If a robot's swivel runs away, a rib under the turning part must hit something that gives way by a set distance and then crushes a tube. This piece is what it hits. Datum: the top of the fixed base at the stop, z = 0.

- The rib is 36 mm wide, with its lower edge at z = 14. The turning part's underside is at z = 37.
- The piece slides ±40 mm along a T-slot: neck 35 wide, foot 51 wide and 19.5 high, floor at z = -36.
- It goes in through a pocket 57 × 76 at the slot's end.
- At each end of its travel it meets the end of a steel tube, Ø35, centred at z = -17.5 and starting 72 mm from the middle.
- A 4 mm cover lies on the base, with a slot 36 wide.
- Crushing force about 110 kN, once.
- It may not tip out of the slot. Damp, dusty. 300 a year.

The rib pushes above the base and the tube pushes back below it, so 110 kN also tries to tip the piece over. A T-shaped shoe resists that: its rear end lifts against the slot's lips while its front presses on the floor. As the tube folds, the shoe runs out from under the lips into the pocket, so a drop test must show that it holds.

The shoe is 64 mm long, so at 40 mm of travel its end meets the tube at 72. Its foot is 50 wide and 19 thick, which leaves play in the slot, and it passes the 57 × 76 pocket.

The pin is Ø34 and rises to z = 32. It overlaps the rib by 18 mm and clears the part above by 5. Bending at its root is 110 kN × 23.5 mm over 3,860 mm³, or 670 MPa. That is slightly above the 650 MPa yield of 42CrMo4 heat-treated in this thickness, so the pin may bend and should be checked after any overrun.

The blank is sawn from heat-treated flat bar. Neck and pin are milled in one set-up, then the piece is blackened against rust.

The model, in build123d:

```python
"""Stop pin. A T-shoe with a round pin on it."""

from build123d import *

FOOT = (Align.CENTER, Align.CENTER, Align.MIN)
LEAD_IN = 1
STOP_PLAY = 0.5
STOP_PIN, STOP_SHOE = (34, 32), (50, 64, 19)  # diameter and height above the seat; the foot's width, length and thickness
CRUSH_TUBE = (35, 3.5, 76)
SLOT_DEPTH = CRUSH_TUBE[0] + 1


def polygon(points):
    """A sketch through points (u, v), rounded where a third number gives a radius."""
    with BuildSketch() as sketch:
        Polygon(*[p[:2] for p in points], align=None)
        for u, v, r in (p for p in points if len(p) > 2):
            fillet(sketch.vertices().sort_by_distance((u, v, 0))[0], r)
    return sketch.sketch


def spin(profile, on=Plane.XY, mode=Mode.ADD):
    """Revolves a half section (r, height) about the plane's normal."""
    revolve(on.location * Plane.XZ.location * polygon(profile), Axis(on.origin, on.z_dir), mode=mode)


SHOE_BOTTOM, SHOE_TOP = -SLOT_DEPTH, -STOP_PLAY  # from the cover's seat

(d, top), (width, length, foot) = STOP_PIN, STOP_SHOE
with BuildPart() as part:
    with Locations((0, 0, SHOE_BOTTOM)):
        Box(width, length, foot, align=FOOT)
        Box(d, length, SHOE_TOP - SHOE_BOTTOM, align=FOOT)
    spin([(0, SHOE_TOP), (d / 2, SHOE_TOP), (d / 2, top - LEAD_IN), (d / 2 - LEAD_IN, top), (0, top)])

result = part.part
```
